- Carries the flight controller of a spraying drone above its power board, under a canopy.
- Datum: centre of the controller. It measures 47 (x) x 72 (y) x 16 mm, weighs 87 g and sits on a 3 mm adhesive foam pad of the same outline.
- Support: four posts, 7 mm across, at a radius of 86 mm on the diagonals, all at one height, each taking a 2.9 mm tapping screw.
- Leads leave the controller on three sides; some must pass down to the board, 65 mm below the tops of the posts, with their plugs on.
- The board carries up to 50 V on open terminals.
- Landings of 3 g. Dry space.
- 2,000 a year.

A flat plate on four posts is enough for an 87 g controller. Phenolic laminate insulates, so a lead or terminal that touches it does no harm. It is routed from 2 mm sheet, which needs no mould or die. A laser would char the edges, and char conducts.

The plate is 138 mm square with 8 mm corner radii. The post holes, at 60.8 mm each way from the centre, leave 6.5 mm of laminate to the edges. They are 3.4 mm for the 2.9 mm screws.

Four slots, 44 x 16 mm, lie 54 mm from the centre, one on each side. They let leads and their plugs through next to the ports, and start 10 mm beyond the ends of the controller, so the foam pad has full support. Outside each slot a 7 mm strip remains. The pattern repeats every quarter turn, so the deck can't be fitted the wrong way round.

CAD program (CadQuery, mm):

```python
"""Deck. The origin is the centre of its underside, 13 mm below the controller's centre; z points up."""

import cadquery as cq

CLEAR = {3: 3.4, 4: 4.5, 5: 5.5, 6: 6.6}
DECK_POST_R = 86
DECK_T = 2
DECK_SIZE = 138
DECK_WINDOW = (44, 16)
DECK_WINDOW_Y = 54


def make_deck():
    return (
        cq.Workplane("XY")
        .box(DECK_SIZE, DECK_SIZE, DECK_T, centered=(True, True, False))
        .edges("|Z")
        .fillet(8)
        .faces(">Z")
        .workplane(origin=(0, 0, DECK_T))
        .polarArray(DECK_WINDOW_Y, 0, 360, 4)
        .slot2D(*DECK_WINDOW, angle=90)
        .cutThruAll()
        .faces(">Z")
        .workplane(origin=(0, 0, DECK_T))
        .polarArray(DECK_POST_R, 45, 360, 4)
        .hole(CLEAR[3])
    )


result = make_deck()
```
